Each removable leg of a welding table, 100 mm square with a flange on top, bolts up against this horizontal plate with four M12 screws on a 130 mm square, reaching 14.5 mm past the flange, and pushes up with as much as 12 kN. From the leg's axis, two adjacent table walls have inner faces at 85 mm, with mortises 2 mm deep and 16.5 mm high running from 16 to 84 mm either side of the axis; tooling holes in both walls, level with the plate, lie on the axis and 100 mm inward of it, and bolts there need 32 mm across for 15 mm and 28 mm across to 30 mm. An 8 mm gusset stands on one inner side, centred 76 mm from the axis; 1,200 plates are needed a year.

The screws need a thread at least one diameter long, so the plate is 15 mm S355, laser cut, then drilled and tapped in a jig. It fits the 16.5 mm mortises with 1.5 mm of play.

Two edges reach 87 mm from the axis, to the mortise floors. The other two stop at 80 mm, which leaves 20 mm to the axis of the next tooling hole and brings one edge flush with the gusset. The outer corner is cut back 12 mm because the mortises end at 84 mm; a full corner would strike the walls. The opposite corner is rounded to 15 mm.

Notches 40 mm wide reach 40 mm behind each wall for the bolts. With 6 kN going to each wall, 36 mm beyond the leg's face, the notched section there is about 141 mm wide and sees 216,000/5,290 = 41 N/mm².

The part in build123d (millimetres):

```python
"""Corner plate. Its +x and -y edges lie in the aprons' mortises, its +y edge on the gusset."""

from build123d import *

PLATE = 15  # the 15 mm class of system 28, flat to +-0.5 a metre as welded, without facing; its tooling is sold separately, with bolts for this grip
PITCH = 100
SEAT = 2
REBATE = PLATE - SEAT  # the wall left at every seat: it counts from the outer face, so the rolled thickness drops out
RELIEF = 40  # width and depth of the notches that leave room for a bolt behind an apron bore
SEAM_CLIP = 12  # corners cut back to clear the seams
LEG_INSET = 100
CORNER_THICK, CORNER_RADIUS = PLATE, 15
CORNER_OUT, CORNER_IN = LEG_INSET - REBATE, PITCH - RELIEF / 2  # from the leg's axis into the aprons, and to the free edges
SCREW = 12
SCREW_SQUARE = 130

with BuildPart() as plate:
    with BuildSketch() as outline:
        with Locations((-CORNER_IN, -CORNER_OUT)):
            Rectangle(CORNER_IN + CORNER_OUT, CORNER_IN + CORNER_OUT, align=Align.MIN)
        diagonal = Axis((0, 0, 0), (1, -1, 0))
        chamfer(outline.vertices().sort_by(diagonal)[-1], SEAM_CLIP)
        fillet(outline.vertices().sort_by(diagonal)[0], CORNER_RADIUS)
        with PolarLocations(LEG_INSET - PLATE, 2, start_angle=-90, angular_range=180):
            SlotOverall(2 * RELIEF, RELIEF, mode=Mode.SUBTRACT)
    extrude(amount=CORNER_THICK)
    with GridLocations(SCREW_SQUARE, SCREW_SQUARE, 2, 2):
        Hole(SCREW / 2)

result = plate.part
```
